- Insulates one coil side of a 400 V motor winding from the earthed steel core.
- Slot: 75 mm long. It runs from 31.2 to 43 mm radius, 4.4 mm wide at the inner end, with flanks leaning out by 7.5° each and a round bottom of 3.3 mm radius.
- The slot opens to the bore at its narrow end. 136 enamelled wires of 0.5 mm go in there after the liner, together with a separate closing strip.
- The coil heads begin 3 mm beyond each end of the core.
- Everything is varnished and baked afterwards.
- The slot has to hold 27 mm² of copper, so space is short.
- 24 in each motor, 120,000 a year.

Space and voltage pull against each other here. Polyester film 0.25 mm thick separates wire from core and takes only about 7 mm² of the slot: 27.5 mm round the walls x 0.25.

The liner is a trough that follows both flanks and the round bottom and stays open toward the bore, where the wires enter. It is 80 mm long, so 2.5 mm stands out at each end. There the wires bend over the sharp edge of the steel, and a flush liner would leave bare metal beside them. More than 3 mm would run into the coil heads.

At 120,000 a year the blanks are cut from film in a die as plain rectangles, then formed hot to the slot's shape. A cold fold would spring open and stand in the way of the wires. The varnish fixes the liner for good.

CAD program (build123d, mm):

```python
"""Slot liner."""

import math
from build123d import *

STACK_L = 75
SLOTS = 24
TOOTH_W = 3.8
SLOT_FROM = 31.2
SLOT_TO = 43
SLOT_ANGLE = 180 / SLOTS  # the flanks of a slot lean by this, so that the teeth are parallel
SLOT_CENTRE = (SLOT_TO + TOOTH_W / 2) / (1 + math.sin(math.radians(SLOT_ANGLE)))
LINER_T, CUFF = 0.25, 2.5


def tan(degrees):
    return math.tan(math.radians(degrees))


def polar(radius, degrees):
    return radius * math.cos(math.radians(degrees)), radius * math.sin(math.radians(degrees))


def flank(inset, x):
    """Half the width of a stator slot at x."""
    return x * tan(SLOT_ANGLE) - (TOOTH_W / 2 + inset) / math.cos(math.radians(SLOT_ANGLE))


def slot(inset, start):
    """A stator slot along x, from the radius start outward."""
    r = SLOT_TO - SLOT_CENTRE - inset
    x, y = polar(r, 90 + SLOT_ANGLE)
    narrow = flank(inset, start)
    with BuildSketch() as face:
        with BuildLine():
            Polyline((SLOT_CENTRE + x, y), (start, narrow), (start, -narrow), (SLOT_CENTRE + x, -y))
            ThreePointArc((SLOT_CENTRE + x, -y), (SLOT_CENTRE + r, 0), (SLOT_CENTRE + x, y))
        make_face()
    return face.sketch


with BuildPart() as liner:
    with BuildSketch(Plane.XY.offset(-CUFF)):
        add(slot(0, SLOT_FROM))
        add(slot(LINER_T, SLOT_FROM), mode=Mode.SUBTRACT)
    extrude(amount=STACK_L + 2 * CUFF)

result = liner.part
```
